A square steel bar carries the tilting pad of a slab lifter and has to turn in two round steel housings without lubrication. This part makes the bar round at one of them: from its middle, the housing has a 77 mm bore and is 66 mm long, the bar is nominally 50 mm square but can measure 50.5 mm with 4.8 mm corners, a screw head 16 mm wide and 10 mm high stands on the bar's underside at mid-length, where the screw goes in through an 18 mm hole in the housing, and a flange of 88 mm diameter and 4 mm thickness, with four M4 countersunk holes on a radius of 32 mm, closes each end and must leave the housing free to turn. Expect 1,870 N at worst, a quarter turn in five seconds about twice a minute, and wet stone dust; the yearly number is 600.

Slow quarter turns under a light load suit a plain plastic bearing. 1,870 N over 76.7 x 66 mm is 0.37 MPa, and 18 degrees a second is only 12 mm/s at the surface, so acetal runs dry and doesn't rust.

It is turned to 76.7 mm, 0.3 mm under the bore. Warming by 20 degrees takes up about 76.7 x 0.00011 x 20 = 0.17 mm of that. The length is 66.6 mm, so flanges screwed hard against its ends still leave the 66 mm housing 0.6 mm of float.

The square hole is milled from both ends to 50.6 mm with 4.5 mm corners, which passes the largest bar. At the corners 4.4 mm of wall is left.

The screw head sits in a 16.2 mm side hole and keeps the bush from creeping along the bar. Each end has four M4 threads, 10 mm deep, placed over the flats of the square, where the wall is thickest.

The part in CadQuery (millimetres):

```python
"""Bush. Origin: its middle; z runs along the bar, and -y points down."""

import cadquery as cq

M4 = (4, 0.7)
BAR_HOLE = 50.6
BAR_HOLE_R = 4.5
SLEEVE_CHAMFER = 0.8
BUSH_D, BUSH_L, BUSH_TAP = 76.7, 66.6, 10
LOCK_HEAD_HOLE = 16.2
FLANGE_SCREW_R = 32
SIDES = (-1, 1)


def core_hole(thread, deep=0):
    """The tap drill, and how far it goes for a thread of this depth."""
    d, pitch = thread
    return round(d - pitch, 1), round(deep + 1.7 * pitch, 1)


def tap(thread, deep):
    """A blind tapped hole, with the core drilled on under the tap's tip."""
    core_d, core_deep = core_hole(thread, deep)
    return (
        cq.Workplane("XZ")
        .polyline([
            (0, 0),
            (thread[0] / 2, 0),
            (thread[0] / 2, -deep),
            (core_d / 2, -deep),
            (core_d / 2, -core_deep),
            (0, -core_deep - 0.3 * core_d),
        ])
        .close()
        .revolve(360, (0, 0, 0), (0, 1, 0))
        .val()
    )


bush = (
    cq.Workplane("XY")
    .circle(BUSH_D / 2)
    .extrude(BUSH_L / 2, both=True)
    .faces("|Z")
    .edges()
    .chamfer(SLEEVE_CHAMFER)
)
bar_hole = (
    cq.Workplane("XY")
    .rect(BAR_HOLE, BAR_HOLE)
    .extrude(BUSH_L, both=True)
    .edges("|Z")
    .fillet(BAR_HOLE_R)
)
lock_hole = cq.Workplane("XZ").circle(LOCK_HEAD_HOLE / 2).extrude(BUSH_D)
bush = bush.cut(bar_hole).cut(lock_hole)

screw_hole = tap(M4, BUSH_TAP)
for s in SIDES:
    end = cq.Plane(origin=(0, 0, s * BUSH_L / 2), xDir=(1, 0, 0), normal=(0, 0, s))
    screw_holes = (
        cq.Workplane(end)
        .polarArray(FLANGE_SCREW_R, 0, 360, 4)
        .eachpoint(lambda loc: screw_hole.moved(loc), useLocalCoordinates=True)
    )
    bush = bush.cut(screw_holes)

result = bush
```
